Your part is the strut that props a pull-up frame off the rack's upright. Take the frame's upper bolt on the upright as datum. The strut's top end bolts with M12 to the frame's side plate, 370 mm forward and 22 mm down. Its foot is on an M16 bolt through the upright, 304.8 mm straight down. Both joints lie in one flat plane. The worst load is 1,500 N hanging 538 mm forward, all on one side; it may press but hardly ever pulls. It is in plain sight above the lifter, so it should look like part of a curved frame. 4,000 a year.

The line between the bolts passes 242 mm from the datum, so the strut is pressed with 1,500 × 538 / 242 = 3.3 kN. A flat S235 plate carries that: 8 mm thick, 48 mm wide, laser cut and powder coated, with no bends or welds.

For looks it follows an arc of 490 mm radius, which bows 59 mm from the straight line. The price is bending: 3,335 × 59 / 3,072 = 64 MPa, plus 9 MPa of direct pressure, still well inside S235. Sideways, the 8 mm plate would buckle only near 20 kN over its 466 mm.

The holes are 13 mm for the M12 bolt and 17 mm for the M16. The foot is round about its bolt. The top runs 36 mm past its bolt to a squarer end with 6 mm corners.

The part in CadQuery (millimetres):

```python
"""Brace."""

import math

import cadquery as cq

INCH = 25.4
PLATE = 8
CORNER = 6  # corners that hands meet
BOLT_HOLE = 17  # for the M16 bolt at the foot
BRACE_AT, TOP_AT = 76, 88  # inches
FOOT = 6
BRACE_Z, TOP_Z = (FOOT + n * INCH for n in (BRACE_AT, TOP_AT))
BRACE_TOP, BRACE_FOOT = (-370, -22), (0, BRACE_Z - TOP_Z)
BRACE_W, BRACE_R, BRACE_NOSE, BRACE_HOLE = 48, 490, 36, 13

# centre of the spine's arc, below the chord from top to foot
dx, dy = BRACE_FOOT[0] - BRACE_TOP[0], BRACE_FOOT[1] - BRACE_TOP[1]
chord = math.hypot(dx, dy)
drop = math.sqrt(BRACE_R**2 - (chord / 2) ** 2)
cx = (BRACE_TOP[0] + BRACE_FOOT[0]) / 2 + drop * dy / chord
cy = (BRACE_TOP[1] + BRACE_FOOT[1]) / 2 - drop * dx / chord

top_angle = math.atan2(BRACE_TOP[1] - cy, BRACE_TOP[0] - cx)
foot_angle = math.atan2(BRACE_FOOT[1] - cy, BRACE_FOOT[0] - cx)
mid_angle = (top_angle + foot_angle) / 2
outer, inner = BRACE_R + BRACE_W / 2, BRACE_R - BRACE_W / 2


def at(radius, angle, along=0):
    """Point on the arc's radius, moved along the tangent towards the foot."""
    return (
        cx + radius * math.cos(angle) + along * math.sin(angle),
        cy + radius * math.sin(angle) - along * math.cos(angle),
    )


result = (
    cq.Workplane("XY")
    .moveTo(*at(outer, top_angle, -BRACE_NOSE))
    .lineTo(*at(outer, top_angle))
    .threePointArc(at(outer, mid_angle), at(outer, foot_angle))
    .threePointArc(at(BRACE_R, foot_angle, BRACE_W / 2), at(inner, foot_angle))
    .threePointArc(at(inner, mid_angle), at(inner, top_angle))
    .lineTo(*at(inner, top_angle, -BRACE_NOSE))
    .close()
    .moveTo(*BRACE_TOP)
    .circle(BRACE_HOLE / 2)
    .moveTo(*BRACE_FOOT)
    .circle(BOLT_HOLE / 2)
    .extrude(PLATE)
    .edges("|Z")
    .sort(lambda e: e.Center().x)[:2]
    .fillet(CORNER)
)
```
